Needed 50,000 times a year, this gear wheel of a small servo is driven by a 13-tooth steel pinion, module 0.3, 25° pressure angle and profile shift 0.45, 9.45 mm away, at a ratio of 49:13, and passes on 0.50 N m at stall. It hands the torque to an 11-tooth steel pinion below it on its own axis, module 0.5, 25° pressure angle and profile shift 0.45, whose toothed stub is 5.9 mm across and 3.1 mm long. Between the gear below and the fixed seat above there are 3.6 mm, and a 6.7 mm shaft stands 11.2 mm from the axis.

The ratio gives 49 teeth and a tip diameter of 15.3 mm, which passes the nearby shaft with 0.2 mm to spare. The wheel is 3.0 mm thick, so it fits the 3.6 mm gap with running room.

Stall puts 500 / 7.35 = 68 N on a tooth. With a form and notch factor of about 3.3, the root sees 68 / (3.0 × 0.3) × 3.3 = 250 MPa, half the yield of 7075-T6. That settles both width and alloy.

The wheel is turned from bar, broached and hobbed. The toothed hole is 0.015 mm tight on the stub's tips and lets its flanks carry the torque; a countersink guides it in. Hard anodising protects the flanks, and the 0.05 mm cut off for backlash allows for the coating. The toothed hole is plugged in the bath: a 0.025 mm coat, half of which grows outward, would narrow it by 0.025 mm and raise the press to 0.040 mm.

CAD program (CadQuery, mm):

```python
"""Third wheel, drawn upside down: z = 0 is its upper face in the servo, and the pinion's stub enters at z = 3."""

import math
import cadquery as cq

FIT = 0.05


class Teeth:
    def __init__(self, module, count, shift=0.0, backlash=0.0, pressure_angle=20, topping=0.0):
        self.module = module
        self.count = count
        self.shift = shift
        self.backlash = backlash
        self.pressure_angle = pressure_angle
        self.topping = topping  # turned off the tip diameter

    @property
    def tip_d(self):
        return self.module * (self.count + 2 + 2 * self.shift) - self.topping

    @property
    def root_d(self):
        return self.module * (self.count - 2.5 + 2 * self.shift)


SLOW_BACKLASH = 0.05
SLOW_PRESSURE_ANGLE = 25  # thick roots for the two meshes that bear the stall
THIRD_WHEEL = Teeth(0.3, 49, 0.06, SLOW_BACKLASH, SLOW_PRESSURE_ANGLE, 0.04)
THIRD_PINION = Teeth(0.5, 11, 0.45, 0, SLOW_PRESSURE_ANGLE, 0.05)
THIRD_WHEEL_T = 3.0
STUB_PRESS = 0.015  # on the tips, which centre it; the flanks only touch, and carry the torque
THIRD_STUB_D = 5.9


def polar(radius, angle):
    return radius * math.cos(angle), radius * math.sin(angle)


def half_tooth(teeth, radius):
    """Half the angle that an involute tooth takes up at that radius."""
    pitch_d, pressure = teeth.module * teeth.count, math.radians(teeth.pressure_angle)
    thickness = teeth.module * (math.pi / 2 + 2 * teeth.shift * math.tan(pressure)) - teeth.backlash
    there = math.acos(min(1, pitch_d / 2 * math.cos(pressure) / radius))
    return thickness / pitch_d + (math.tan(pressure) - pressure) - (math.tan(there) - there)


def toothed(teeth):
    """A ring of involute teeth, one of them on +X."""
    tip, root, pitch = teeth.tip_d / 2, teeth.root_d / 2, 2 * math.pi / teeth.count
    foot = max(root, teeth.module * teeth.count / 2 * math.cos(math.radians(teeth.pressure_angle)))
    middle = (foot + tip) / 2
    outline = cq.Workplane("XY").moveTo(*polar(root, -half_tooth(teeth, root)))
    for k in range(teeth.count):
        a = k * pitch
        if foot > root:
            outline = outline.lineTo(*polar(foot, a - half_tooth(teeth, foot)))
        outline = (
            outline
            .threePointArc(polar(middle, a - half_tooth(teeth, middle)), polar(tip, a - half_tooth(teeth, tip)))
            .threePointArc(polar(tip, a), polar(tip, a + half_tooth(teeth, tip)))
            .threePointArc(polar(middle, a + half_tooth(teeth, middle)), polar(foot, a + half_tooth(teeth, foot)))
        )
        if foot > root:
            outline = outline.lineTo(*polar(root, a + half_tooth(teeth, root)))
        outline = outline.threePointArc(polar(root, a + pitch / 2), polar(root, a + pitch - half_tooth(teeth, root)))
    return outline.close()


def socket_pilot(teeth):
    """The drilled hole that the broach of a toothed hole starts from."""
    return round((teeth.root_d + 0.2) * 20) / 20


def socket_mouth(stub_d):
    """The countersink that leads a pinion's stub into its wheel."""
    return stub_d + FIT


def socket_corners(teeth, stub_d):
    """The corners of the broached hole that takes a pinion's stub."""
    inner, outer = socket_pilot(teeth) / 2, (stub_d - STUB_PRESS) / 2
    flank = [(r, half_tooth(teeth, r)) for r in (inner, (inner + outer) / 2, outer)]
    tooth = [(r, -a) for r, a in flank] + [(outer, 0)] + flank[::-1]
    return [polar(r, a + 2 * math.pi * k / teeth.count) for k in range(teeth.count) for r, a in tooth]


def socket(teeth, stub_d):
    return cq.Workplane("XY").polyline(socket_corners(teeth, stub_d)).close()


def turned(*corners):
    """A round piece, from the (radius, z) corners of its half section."""
    return cq.Workplane("XZ").polyline(corners).close().revolve(360, (0, 0), (0, 1))


def seat(d, mouth, floor, lead_in):
    """A round seat with a chamfered mouth."""
    way = math.copysign(1, floor - mouth)
    return turned((0, mouth), (d / 2 + lead_in, mouth), (d / 2, mouth + way * lead_in), (d / 2, floor), (0, floor))


def countersink(teeth, stub_d, mouth, floor):
    """A toothed hole's pilot, with its lead-in."""
    pilot = socket_pilot(teeth) - 2 * FIT
    return seat(pilot, mouth, floor, (socket_mouth(stub_d) - pilot) / 2)


teeth = THIRD_WHEEL
face = THIRD_WHEEL_T
pinion = THIRD_PINION
stub_d = THIRD_STUB_D

result = (
    toothed(teeth).extrude(face)
    .cut(socket(pinion, stub_d).extrude(face))
    .cut(countersink(pinion, stub_d, face, 0))
)
```
